A mobile robot's battery is pushed in from the side by hand. This part guides it and keeps it in place on the steel chassis plate, to which it stays fixed for good. Datum: the battery's centre, on the plate's upper face.

- Battery: 250 mm (x) by 456 mm (y) by 200 mm high, 33 kg, with its lower long edges chamfered by 4 mm. It slides along y, from either end.
- Battery feet: 4 mm thick, with holes for M6 screws at x ±80, y ±238. The screws go into threads in the chassis plate at the same places.
- Room: a frame post at x = -139 and a wheel housing at x = +133. Two cable bushings sit in the plate at y ±50; their flanges, 1.5 mm high, reach to x = +129.
- Load: hard braking at 2.8 m/s² pushes the battery along x with about 90 N.
- Dry interior; 150 a year.

The battery needs a floor, two side guides and open ends. That is a channel: one 2 mm blank of S235, laser-cut and bent twice, and a steel that welds readily to the chassis plate.

The sides stand 252 mm apart inside, which leaves the battery 1 mm on each side. They rise 30 mm above the plate, enough to steer it in and to take the 90 N. The inner bend radius is 2 mm, so the battery's 4 mm chamfer clears it. Outside, the tray is 256 mm wide and stays 5 mm clear of the wheel housing. It passes the bushings' flanges by 1 mm, so no weld goes on that side next to them.

The floor is 500 mm long and reaches under both feet. Its four holes are 8 mm for M6 screws, so a tray welded up to 1 mm off its place still leaves the threads free. The sides' upper corners have a radius of 10 mm, where hands and battery pass.

CAD program (CadQuery, mm):

```python
"""Battery tray."""

import cadquery as cq

SHEET = 2
BATTERY = (250, 456, 200)
BATTERY_SCREWS = (80, 238)

width = BATTERY[0] + 2
length = 2 * (BATTERY_SCREWS[1] + 12)
height = 30

inside = (
    cq.Workplane("XY", origin=(0, 0, SHEET))
    .box(width, length, height - SHEET, centered=(True, True, False))
    .edges("|Y and <Z")
    .fillet(SHEET)
)

result = (
    cq.Workplane("XY")
    .box(width + 2 * SHEET, length, height, centered=(True, True, False))
    .edges("|Y and <Z")
    .fillet(2 * SHEET)
    .cut(inside)
    # upper corners of the sides
    .edges("|X and >Z")
    .fillet(10)
    # battery screws
    .faces("<Z")
    .workplane(origin=(0, 0, 0))
    .rarray(2 * BATTERY_SCREWS[0], 2 * BATTERY_SCREWS[1], 2, 2)
    .hole(8)
)
```
